- Holds a cinema camera in a drone's steadied mount, and lets it slide to balance. One lies under the camera and one above, 60 a year.
- Datum: the tilt axis, with distances to the rear.
- Camera side: two 1/4-20 threads, 9 deep, at 45 and 80. From there the camera must slide 12 forward and 30 back. The screws are 14 long under the head.
- Other side: a saddle, 46 long, centred on the axis. Four M4 × 12 screws come through its 5 mm flange, 26 apart across and 36 apart along.
- The upper one also carries a 45 g box, 38 × 52, stuck on at −135.
- Load: 83 N each at 2.5 g. The balanced camera's weight acts at the axis.

Balance needs a continuous slide, so a 6.6 mm slot takes both camera screws. Its centres run from 33 to 110 mm behind the axis, the whole travel asked for.

The thickness follows from the screws. At 8 mm, the M4s get 7 mm of thread and the camera screws reach 6 mm into the camera. It is strong enough too: with the camera fully back, the nearer screw is 75 mm from the axis, and 83 N × 75 mm on 335 mm³ beside the slot gives 19 MPa.

The plate is milled from 6061-T6, 38 mm wide and 284 mm long. It reaches 165 mm forward to carry the box. That end bears almost nothing, so a pocket of 30 × 132 mm leaves only a 2 mm floor there. The lower plate doesn't need the long end, but one shape saves a second set-up.

CAD program (CadQuery, mm):

```python
"""Camera plate."""

import cadquery as cq

TILT_TRIM = (-12, 30)
SADDLE_SCREWS = [(x, y) for x in (-13, 13) for y in (-18, 18)]
SLIDE_T = 8
CAMERA_SCREWS = (45, 80)

front, rear = (y + trim for y, trim in zip(CAMERA_SCREWS, TILT_TRIM))

pocket = (
    cq.Workplane("XY", origin=(0, -94, 2))
    .rect(30, 132)
    .extrude(SLIDE_T)
    .edges("|Z")
    .fillet(6)
)

result = (
    cq.Workplane("XY", origin=(0, -23, 0))
    .rect(38, 284)
    .extrude(SLIDE_T)
    .edges("|Z")
    .fillet(6)
    .faces(">Z")
    .workplane(origin=(0, 0, 0))
    .pushPoints([(0, (front + rear) / 2)])
    .slot2D(rear - front + 6.6, 6.6, 90)  # for 1/4-20 camera screws
    .cutThruAll()
    .pushPoints(SADDLE_SCREWS)
    .hole(4)
    .cut(pocket)
)
```
